A stepper motor with a 4 mm shaft, flatted on one side, drives a pipette's piston through this screw at 15 turns a second and about 5 N mm. Take the shaft's lower end as zero; the motor's face is 7.5 mm above it, and a fixed boss on that face, 15 mm across, comes down to 6 mm. From 4.3 mm up, the screw has only an 8.8 mm hole to turn in. A plastic nut, 10 mm long with a 5 × 0.8 thread, works below. Its top face stands at −28.2 at the piston's zero, drops 3 mm at the lower stop, and must be stopped at −2.5 on the way up. A magnet in the nut's bore then comes up to −38.5. The piston pulls with up to 11 N. Yearly need: 10,000.

The thread has to run true to the shaft, so hub and thread are one piece, turned from 303 stainless bar. 303 cuts well and doesn't rust under its grease.

The hub is 8 mm across and 8 mm long. Its bore is 5.5 mm deep, and the bore's floor sits on the shaft's end, which fixes the height and takes the thrust when the piston is pushed down. An M2 set screw on the shaft's flat carries the torque and the pull. The hub's lower face is the nut's upper stop.

Below it a relief, 3.9 mm across and 2 mm long, gives the threading tool room to run out. The screw ends at −38.0, which clears the magnet by 0.5 mm. A plain 3.6 mm spigot leads it into the nut. At the lower stop about 4 mm of full thread, five turns, is still engaged.

CAD program (FreeCAD, mm):

```python
"""Lead screw. Drawn with z = 0 at the hub's lower face, 2.5 mm below the shaft's end; constants ending in _Z are heights above the pipette tip's lower end."""

import FreeCAD as App
import Part
from FreeCAD import Vector

SCREW_D = 2
PISTON_Z = 103.3
PISTON_L = 42
PISTON_HEAD = (9, 2)
STROKE = 24.7
BLOW_OUT = 2.5
LEAD_THREAD = (5, 0.8)
LOWEST, HIGHEST = -BLOW_OUT - 0.5, STROKE + 1  # the hard stops lie beyond the counted travel
MAGNET_Z = PISTON_Z + PISTON_L + PISTON_HEAD[1]
SLIDER_Z = MAGNET_Z + 0.2
ROOF_Z = 178.8
SLIDER_H = 5.5
TUBE_L = ROOF_Z - LOWEST - SLIDER_Z
HUB_Z, HUB_D, HUB_L, SPINDLE_L, SET_SCREW_AT = SLIDER_Z + TUBE_L + SLIDER_H + HIGHEST, 8, 8, 35.5, 5
RELIEF, SPIGOT = (3.9, 2), (3.6, 2)
MOTOR_Z = 223
SHAFT_D = 4
SHAFT_L = 7.5
HUB_BORE = HUB_Z + HUB_L - MOTOR_Z + SHAFT_L  # the shaft's end bears on the bore's floor


def profile(*points):
    """Half a section through a round piece, from (diameter, z)."""
    corners = [Vector(d / 2, 0, z) for d, z in points]
    return Part.Face(Part.makePolygon(corners + corners[:1]))


d, root, start = LEAD_THREAD[0], RELIEF[0], SPIGOT[1] - SPINDLE_L
screw = profile((0, -SPINDLE_L), (SPIGOT[0], -SPINDLE_L), (SPIGOT[0], start), (d, start + 0.7), (d, -RELIEF[1]), (root, -RELIEF[1]), (root, 0),
                (HUB_D, 0), (HUB_D, HUB_L), (0, HUB_L)).revolve(Vector(0, 0, 0), Vector(0, 0, 1), 360)
screw = screw.cut(Part.makeCylinder(SHAFT_D / 2, HUB_BORE, Vector(0, 0, HUB_L), Vector(0, 0, -1)))
screw = screw.cut(Part.makeCylinder(SCREW_D / 2, HUB_D, Vector(0, 0, SET_SCREW_AT), Vector(0, -1, 0)))

result = screw
Part.show(result)
```
